Emergency stop buttons sit in the thin plastic end covers of a delivery robot. People hit them hard, and the cover must not cave in. Two supports per cover, one at each side of the button, carry the blow to the cabinet.

1. Datum: the cabinet end wall's outer face for depth, and the underside of a frame tube behind it for height.
2. The cover is 3.2 mm ABS. Its inner face is flat and leans: 89.2 mm from the wall at height 0, and 73.6 mm at height 319.
3. The wall is thin sheet, backed by steel tubes only from 0 to 20 mm and from 299 to 319 mm.
4. The button is at height 117, and its nut reaches 16 mm from its axis. Each support stands 40 mm to one side.
5. Cables run up the wall between the tubes. On the front wall a circuit board stands behind one support, at heights 169 to 239; its leads cross the supports at about height 200, up to 54 mm from the wall.
6. Blow: 300 N, shared by the two supports.
7. 600 a year.

The thin wall can take a blow only where tubes back it, so the support has to bridge from one tube to the other. I shape it as a flat frame: a spine along the cover, and a foot 20 mm high at each end that stops half a millimetre short of the wall. Between the feet the space stays open for the cables and the board; where the leads cross, the spine leaves 57 mm.

It is routed from 4 mm ABS, the cover's own material, so solvent cement joins the two and both expand alike. A laser would melt the edge that is to be cemented, and give off poisonous fumes. The front edge follows the cover's lean with a 0.1 mm gap for the cement.

The spine is 22 mm deep. Each rib takes 150 N at 107 mm from the lower foot's middle, over a span of 299 mm: 150 x 107 x 192 / 299 = 10,300 N mm. The bare spine would see 32 MPa, close to what ABS stands. Cemented to the cover, and counting a 30 mm strip of it, the stress falls to about 16 MPa. The joint therefore matters, and is to be tested. Radii of 12 mm ease the corners where the feet meet the spine.

The model, in FreeCAD:

```python
"""Shell rib. Cemented in the cover beside the stop button; its feet carry a blow to the cabinet wall where two frame tubes back it.

Drawn as in the front cover, with x = 0 in the middle of its thickness. y runs rearward from the robot's drive axle, and z up from the floor:
the wall's outer face is at y = -384, and the brief's height 0 is at z = 696.
"""

import FreeCAD as App
import Part
from FreeCAD import Vector

WIDTH = 580
HEIGHT = 1350
HALF = WIDTH / 2
SEAM = 0.5  # from the feet to the wall
CABINET_Z, CABINET_Y, CHAMFER = 275, 384, 30
WAIST_Z = 560
SHELL_T = 3.2
FASCIA_ROWS = [(CABINET_Z, HALF, 426, 259, 460), (WAIST_Z, HALF, 402, 175, 483),
               (HEIGHT - CHAMFER, HALF, 402, 258, 446), (HEIGHT, HALF - CHAMFER, 394, 247, 412)]
BAR = 20
RAIL_H = 40
LEVELS = (CABINET_Z + RAIL_H, 716, 1015, 1314)  # tops of the frame tubes; the rib spans from the second to the third
RIB_T = 4
RIB_DEPTH = 22
RIM_Y = CABINET_Y + SEAM


def face_depth(z):
    """How far ahead of the axle the cover's outer face lies at a height."""
    low, high = FASCIA_ROWS[:2] if z < WAIST_Z else FASCIA_ROWS[1:3]
    return low[4] + (high[4] - low[4]) * (z - low[0]) / (high[0] - low[0])


def inside(z, depth=0.0):
    return SHELL_T + 0.1 + depth - face_depth(z), z


low, high = LEVELS[1] - BAR, LEVELS[2]
side = [(-RIM_Y, low), (-RIM_Y, low + BAR), inside(low + BAR, RIB_DEPTH), inside(high - BAR, RIB_DEPTH), (-RIM_Y, high - BAR), (-RIM_Y, high),
        inside(high), inside(low)]
points = [Vector(-RIB_T / 2, y, z) for y, z in side]
rib = Part.Face(Part.makePolygon(points + points[:1])).extrude(Vector(RIB_T, 0, 0))
corners = [e for e in rib.Edges if abs(e.CenterOfMass.x) < 0.001
           and e.CenterOfMass.y < -RIM_Y - 1 and low + 1 < e.CenterOfMass.z < high - 1]
rib = rib.makeFillet(12, corners)

result = rib
Part.show(result)
```
